Design a clamp that holds a robot's cable bundle at three places, each next to a moving joint. Beyond the clamp the bundle twists or bends with every move; under it, the leads must neither creep nor be crushed.

The bundle has fifteen leads and air tubes in three rows of five, at 4.7 mm pitch. Most are 4 mm across and the thickest 5 mm. Self-adhesive foam tape, 12 mm wide and 2 mm thick, goes round the leads and between the rows.

Each seat is flat, with two M4 threads 58 mm apart and the bundle midway between them. At the tightest place a cover leaves 20 mm above the seat. Fitters must be able to open the clamp without unplugging anything. The surroundings are dry and closed. We need 900 a year.

A bridge over the bundle, screwed down at both ends, lifts off without threading any cable. I laser-cut it from 1.5 mm DC01 strip and bend it four times, which needs no tool of its own at 900 a year.

The leads take up about 23 × 14 mm. The room inside is 26 × 16 mm, so foam fills the gaps and carries the squeeze instead of the cable jackets. The strip is 12 mm wide to match the tape.

Inside bends have a 1.5 mm radius, equal to the sheet. The outside height is 17.5 mm, under the 20 mm limit. The feet reach 6 mm beyond the screw centres, for 70 mm overall, and have 4.5 mm holes. Tumbling takes the burrs off before zinc plating, because the edges lie beside moving cables.

The part in build123d (millimetres):

```python
"""Harness saddle."""

import math
from collections import namedtuple
from build123d import *

CLEAR = {2.5: 2.9, 3: 3.4, 4: 4.5, 5: 5.5, 6: 6.6, 8: 9.0}  # ISO 273 medium
Saddle = namedtuple("Saddle", "room span")
WIDE_SADDLE = Saddle(26, 29)
SADDLE_T, SADDLE_WIDTH, SADDLE_HEIGHT, SADDLE_EAR = 1.5, 12, 16, 6


def rounded(points):
    """Edges in the XZ plane through (a, b) or (a, b, corner radius)."""
    spots = [Vector(p[0], 0, p[1]) for p in points]
    edges, last = [], spots[0]
    for k in range(1, len(spots)):
        if len(points[k]) > 2:
            u, v, r = (spots[k - 1] - spots[k]).normalized(), (spots[k + 1] - spots[k]).normalized(), points[k][2]
            half = math.acos(u.dot(v)) / 2
            a, b = spots[k] + u * (r / math.tan(half)), spots[k] + v * (r / math.tan(half))
            edges += [Edge.make_line(last, a), Edge.make_three_point_arc(a, spots[k] + (u + v).normalized() * (r / math.sin(half) - r), b)]
            last = b
        else:
            edges.append(Edge.make_line(last, spots[k]))
            last = spots[k]
    return edges


size = WIDE_SADDLE

half, high, t, end = size.room / 2, SADDLE_HEIGHT, SADDLE_T, size.span + SADDLE_EAR
top, under = [(half + t, high + t, 2 * t), (half + t, t, t), (end, t)], [(end, 0), (half, 0, 2 * t), (half, high, t)]
left = lambda points: [(-x, *rest) for x, *rest in points[::-1]]
points = [*under, *left(under), *left(top), *top, under[0]]
with BuildPart() as saddle:
    extrude(Face(Wire(rounded(points))), SADDLE_WIDTH / 2, both=True)
    with Locations((-size.span, 0, t), (size.span, 0, t)):
        Hole(CLEAR[4] / 2)

result = saddle.part
```
